- Front half of a twelve-channel pipette's lower case. A rear half meets it in the plane of the cylinders' axes; its 4.8 mm sockets, 1.2 mm deep, take the four outermost screw bosses. The tapping screws, 2.2 × 13 mm, seat 6.2 mm behind the split.
- Heights count from the lower edge.
- Cylinders: 9 mm pitch, the outer ones at ±49.5 mm; 6 mm barrels with 8.2 mm flanges at 2.3 to 3.8 and 10.7 to 12.2 mm. A 1 mm O-ring under each, squeezed to 0.8 mm, pushes it up. Tips add 15 N.
- The neck, 19 mm wide and 12 mm deep in the top opening, has 2.4 mm thick ears centred on the split. Their slots, 4.55 mm high, at ±13.6 mm and height 55.6 mm, may not move vertically.
- An ejector yoke slides down 10 mm, 5.4 to 6.9 mm before the split. In the top opening it is a tongue 14.5 mm wide, crowned to 8.4 mm before the split. Its legs, 4.2 mm wide, are at ±36 mm. Its central slot, 4.7 mm wide, must land at 66.2 mm with up to 60 N. A 4.4 mm spring lifts it from the floor, 5.1 mm before the split.
- A 108 mm pushbar moves between 19.6 and 51.5 mm; beyond ±45 mm it reaches only 49 mm.
- Nothing may exceed 127.76 mm in length.
- Ethanol, 121 °C steam; 5,000 a year.

Twelve cylinders must stop at one height, so a rib along the wall, with gaps for the yoke and its underside at 12.2 mm, takes all their upper flanges.

Glass-filled PP is stiff for its weight and stands the steam. Ribs and bosses all point to the split, so one core forms the inside.

- **Rib:** 1.6 mm thick at the wall. Of a tip's 15 N, this half takes 7.5 N, 5.3 mm from the wall. Beside a yoke's way the strip is 6.6 mm wide: 40 N mm / 2.8 mm³ = 14 MPa, to which the O-ring's push adds.
- **Floor:** a 0.3 mm ramp at the split leads the O-rings in as the halves close.
- **Neck bosses:** 4.6 mm across, tight in the ears' slots. They end 0.3 mm short of the ears' rear face, so the screws clamp the ears and not the bosses.
- **Screws:** eight, from behind. All sit inside the 120.4 mm width, two of them between cylinder barrels, so no lugs lengthen the case.
- **Key:** 4.2 mm wide in the top opening, it stops the yoke's slot. If it were only as thick as the roof, 1.5 mm, 60 N would act 2.1 mm from its root: 126 N mm / 1.58 mm³ = 80 MPa, about the strength of glass-filled PP. So it is 3 mm thick and stands on a rib that reaches 12 mm down the front wall, 0.25 mm clear of the yoke's tongue. The key bends at 60 N × 1.35 mm / 6.3 mm³ = 13 MPa. Rib and wall, together 3.35 mm deep, bend at 60 N × 3 mm / 7.9 mm³ = 23 MPa, to which the direct load adds 4 MPa; over the key's width the bare wall could reach 60 N × 4 mm / 1.6 mm³ = 150 MPa. The rib may leave a faint sink mark on the front. The yoke's slot, 14.5 mm high, has room for the key and the 10 mm stroke. The rear half stops a second yoke in the same way, so its designer is asked for the same key and rib.

The part in FreeCAD (millimetres):

```python
"""Front housing."""

import math
import FreeCAD as App
import Part
from FreeCAD import Vector

WALL = 1.5
DRAFT = 0.6
LEAN = math.tan(math.radians(DRAFT))
CHANNELS, PITCH = 12, 9  # pitch 9 of 96-well plates and tip racks
CHANNEL_X = [(k - (CHANNELS - 1) / 2) * PITCH for k in range(CHANNELS)]
NECK_D = 12
NECK_W = 19
EAR_W = 36
EAR_T = 2.4
EAR_NIP = 0.3
HOUSING_HALF = 60.2
HOUSING_T = 9
HOUSING_END_H = 56.2
HOUSING_H = 61.6
HOUSING_END_R = 5
BULGE = [(HOUSING_T - 0.3, 32), (10.4, 34.3), (11.5, 48), (12, 62), (12, 66.2)]
RIB_H, FLOOR_RAMP = 12.2, (1.2, 0.3)  # rib and floor trap the cylinders' flanges; the ramp leads the seat rings in
EAR_SCREWS, TOP_SCREWS, END_SCREWS, MID_SCREWS = ([(-x, h), (x, h)] for x, h in ((13.6, 55.6), (48, 53.5), (56, 7.2), (2 * PITCH, 7.2)))
RIM_SCREWS = TOP_SCREWS + END_SCREWS
SCREWS = EAR_SCREWS + RIM_SCREWS + MID_SCREWS  # from behind
SCREW_L = 13
SCREW_Y = 6.2
PILOT_D = 1.8
BOSS_D = 4.6
BARREL_D = 6
BAR_HALF = 54
LEG_X = 4 * PITCH
LEG_W = 4.2
YOKE_Y = 5.4
YOKE_T = 1.5
TONGUE_W = 14.5
TONGUE_CROWN = 8.4
SLOT_W = 4.7


def block(x, y, z):
    """A box between the given pairs of coordinates."""
    return Part.makeBox(*(abs(b - a) for a, b in (x, y, z)), Vector(min(x), min(y), min(z)))


def drafted_block(x, y, z, lean):
    """A block from y[0] to y[1] whose sides lean outwards on the way."""
    wires = []
    for depth, d in ((y[0], 0), (y[1], abs(y[1] - y[0]) * lean)):
        corners = [(x[0] - d, z[0] - d), (x[1] + d, z[0] - d), (x[1] + d, z[1] + d), (x[0] - d, z[1] + d)]
        wires.append(Part.makePolygon([Vector(a, depth, b) for a, b in corners + corners[:1]]))
    return Part.makeLoft(wires, True, True)


def prism(points, along):
    """A polygon extruded along a vector."""
    return Part.Face(Part.makePolygon(points + points[:1])).extrude(along)


def upright(radius, height, base):
    """A cylinder along z with its seam at the back."""
    return Part.makeCylinder(radius, height, base).rotated(base, Vector(0, 0, 1), 90)


def housing_body(inset=0.0):
    """The front half of the housing, solid; with inset, the room in it."""
    half, depth = HOUSING_HALF - inset, HOUSING_T - inset

    # the top is an arc, rounded into the ends
    end, rise = half + 0.3, HOUSING_H - HOUSING_END_H
    top_r = (end**2 + rise**2) / (2 * rise)
    top_z = HOUSING_H - inset - top_r
    corner_r = 3.5 - inset
    corner_x = end - corner_r
    corner_z = top_z + math.sqrt((top_r - corner_r) ** 2 - corner_x**2)
    angle = math.atan2(corner_z - top_z, corner_x)

    def side(y, d):
        """The outline at y, drawn in by d."""
        r = corner_r - d
        right = [Vector(corner_x + r * math.cos(a), y, corner_z + r * math.sin(a)) for a in (0, angle / 2, angle)]
        left = [Vector(-p.x, y, p.z) for p in right]
        feet = [Vector(end - d, y, inset + d), Vector(d - end, y, inset + d)]
        return Part.Wire([
            Part.Arc(left[2], Vector(0, y, top_z + top_r - d), right[2]).toShape(),
            Part.Arc(right[2], right[1], right[0]).toShape(),
            *Part.makePolygon([right[0], *feet, left[0]]).Edges,
            Part.Arc(*left).toShape(),
        ])

    body = Part.makeLoft([side(0, 0), side(-depth, depth * LEAN)], True, True)
    front = [e for e in body.Edges if all(v.Y < 0.01 - depth for v in e.Vertexes)]
    body = body.makeFillet(2 - inset, [e for e in front if e.CenterOfMass.z > HOUSING_H / 2])

    plan = prism(
        [
            Vector(-half, 1, -1),
            Vector(depth * LEAN - half, -depth - 0.02, -1),
            Vector(half - depth * LEAN, -depth - 0.02, -1),
            Vector(half, 1, -1),
        ],
        Vector(0, 0, HOUSING_H + 2),
    )
    uprights = [e for e in plan.Edges if e.BoundBox.ZLength > 1 and e.CenterOfMass.y < 0]
    body = body.common(plan.makeFillet(HOUSING_END_R - inset, uprights))

    bulge = [Vector(r - inset, 0, min(h + inset / 2, BULGE[-1][1] - inset)) for r, h in BULGE]
    rim, r = bulge[-1], 1 - inset / 2
    low, high = rim - Vector(0, 0, r), rim - Vector(r, 0, 0)
    middle = rim - Vector(r, 0, r) * (1 - math.sqrt(0.5))
    section = Part.Wire([
        Part.Arc(*bulge[1:4]).toShape(),
        Part.makeLine(bulge[3], low),
        Part.Arc(low, middle, high).toShape(),
        *Part.makePolygon([high, Vector(0, 0, rim.z), Vector(0, 0, bulge[0].z), *bulge[:2]]).Edges,
    ])
    bulge_body = Part.Face(section).revolve(Vector(0, 0, 0), Vector(0, 0, -1), 180)
    return body.fuse(bulge_body).removeSplitter().Solids[0]


def tongue_section(gap=0.0):
    """The yoke's tongue seen from above: flat behind, crowned in front."""
    half, edge = TONGUE_W / 2 + gap, -YOKE_Y - YOKE_T - gap
    left, right = Vector(-half, edge, 0), Vector(half, edge, 0)
    crown = Part.Arc(left, Vector(0, -TONGUE_CROWN - gap, 0), right).toShape()
    back = Part.makePolygon([right, Vector(half, gap - YOKE_Y, 0), Vector(-half, gap - YOKE_Y, 0), left])
    return Part.Face(Part.Wire([crown, *back.Edges]))


def housing_half():
    inner, top = WALL - HOUSING_T, BULGE[-1][1]
    shell = housing_body().cut(housing_body(WALL))

    slim = -inner * LEAN  # the rib is thinnest at its free edge
    rib = drafted_block((-HOUSING_HALF, HOUSING_HALF), (0, -HOUSING_T), (RIB_H + slim, RIB_H + WALL + 0.1 - slim), LEAN)
    shell = shell.fuse(rib.common(housing_body(WALL / 2))).removeSplitter()

    for x, low in ((-LEG_X, -1), (0, WALL + 1), (LEG_X, -1)):  # ways for the yoke's legs and spring
        half = LEG_W / 2 + 0.25
        points = [(-half - 0.2, -inner), (-half, inner), (half, inner), (half + 0.2, -inner)]
        shell = shell.cut(prism([Vector(x + a, b, low) for a, b in points], Vector(0, 0, RIB_H + 2 * WALL - low)))

    run, rise = 2 * FLOOR_RAMP[0], FLOOR_RAMP[1]
    ramp = [(run, WALL - 3 * rise), (run, WALL + rise), (-run, WALL + rise)]
    shell = shell.cut(prism([Vector(-BAR_HALF, y, z) for y, z in ramp], Vector(2 * BAR_HALF, 0, 0)))

    for x in (-(LEG_W + 1.5) / 2, (LEG_W + 1.5) / 2):  # cheeks that seat the yoke's spring
        shell = shell.fuse(block((x - 0.5, x + 0.5), (inner - WALL / 2, inner + 3), (WALL / 2, 2 * WALL)))
    shell = shell.removeSplitter()

    for x in CHANNEL_X:
        shell = shell.cut(upright(BARREL_D / 2 + 0.06, RIB_H + 2 * WALL, Vector(x, 0, -1)))

    # mouth for neck and tongue, with a key in the tongue's slot
    low = top - 2 * WALL
    mouth = upright(NECK_W / 2 + 0.05, 3 * WALL, Vector(0, 0, low))
    tongue = tongue_section(0.25).translated(Vector(0, 0, low)).extrude(Vector(0, 0, 3 * WALL))
    key_w, key_y = SLOT_W - 0.5, -NECK_D / 2 - 3.05
    key = block((-key_w / 2, key_w / 2), (key_y - 3, key_y + 3), (low - 1, low + 3 * WALL + 1))
    mouth = mouth.fuse(tongue).removeSplitter().cut(key)
    shell = shell.cut(mouth.Solids[0])

    # the key is twice as thick as the roof, and stands on a rib down the front wall, clear of the tongue
    end, face, wall = key_y + 3, -TONGUE_CROWN - 0.25, WALL / 2 - BULGE[-1][0]
    high, foot = top - WALL / 2, top - 12
    side = [(end, low), (end, high), (wall, high), (wall, foot), (face, foot), (face, low)]
    return shell.fuse(prism([Vector(-key_w / 2, y, z) for y, z in side], Vector(key_w, 0, 0))).removeSplitter()


def housing_bosses(screws, diameter, end):
    """Screw bosses from the wall to the plane y = end; the outer ones are tied to the rim."""
    bosses = []
    for x, h in screws:
        length = HOUSING_T + end
        bosses.append(Part.makeCone(diameter / 2, diameter / 2 + length * LEAN, length, Vector(x, end, h), Vector(0, -1, 0)))
        if abs(x) > EAR_W:
            start = min(end, 0)
            way = (0, 3) if h > HOUSING_H / 2 else (3 * x / abs(x), 0)
            w, t = (diameter - 0.6, 6) if way[1] else (6, diameter - 0.6)
            a, b = x + way[0], h + way[1]
            bosses.append(drafted_block((a - w / 2, a + w / 2), (start, start - HOUSING_T), (b - t / 2, b + t / 2), LEAN))
    space = housing_body(WALL / 2).fuse(block((-70, 70), (0, 5), (0, 70)))
    return bosses[0].multiFuse(bosses[1:]).common(space)


def make_front_housing():
    end = EAR_T / 2 - EAR_NIP
    part = housing_bosses(EAR_SCREWS, BOSS_D, end)
    part = part.makeChamfer(0.3, [e for e in part.Edges if e.CenterOfMass.y > end - 0.01])
    part = part.fuse(housing_half())
    part = part.fuse(housing_bosses(RIM_SCREWS, BOSS_D, EAR_T / 2))
    part = part.fuse(housing_bosses(EAR_SCREWS, BOSS_D + 1.2, -EAR_T / 2))  # shoulders for the neck's ears
    part = part.fuse(housing_bosses(MID_SCREWS, BOSS_D, -BOSS_D / 2))  # these screws pass between two cylinders
    part = part.removeSplitter()
    for x, h in SCREWS:
        part = part.cut(Part.makeCylinder(PILOT_D / 2, SCREW_L + 0.7, Vector(x, SCREW_Y, h), Vector(0, -1, 0)))
    return part.removeSplitter()


result = make_front_housing()
Part.show(result)
```
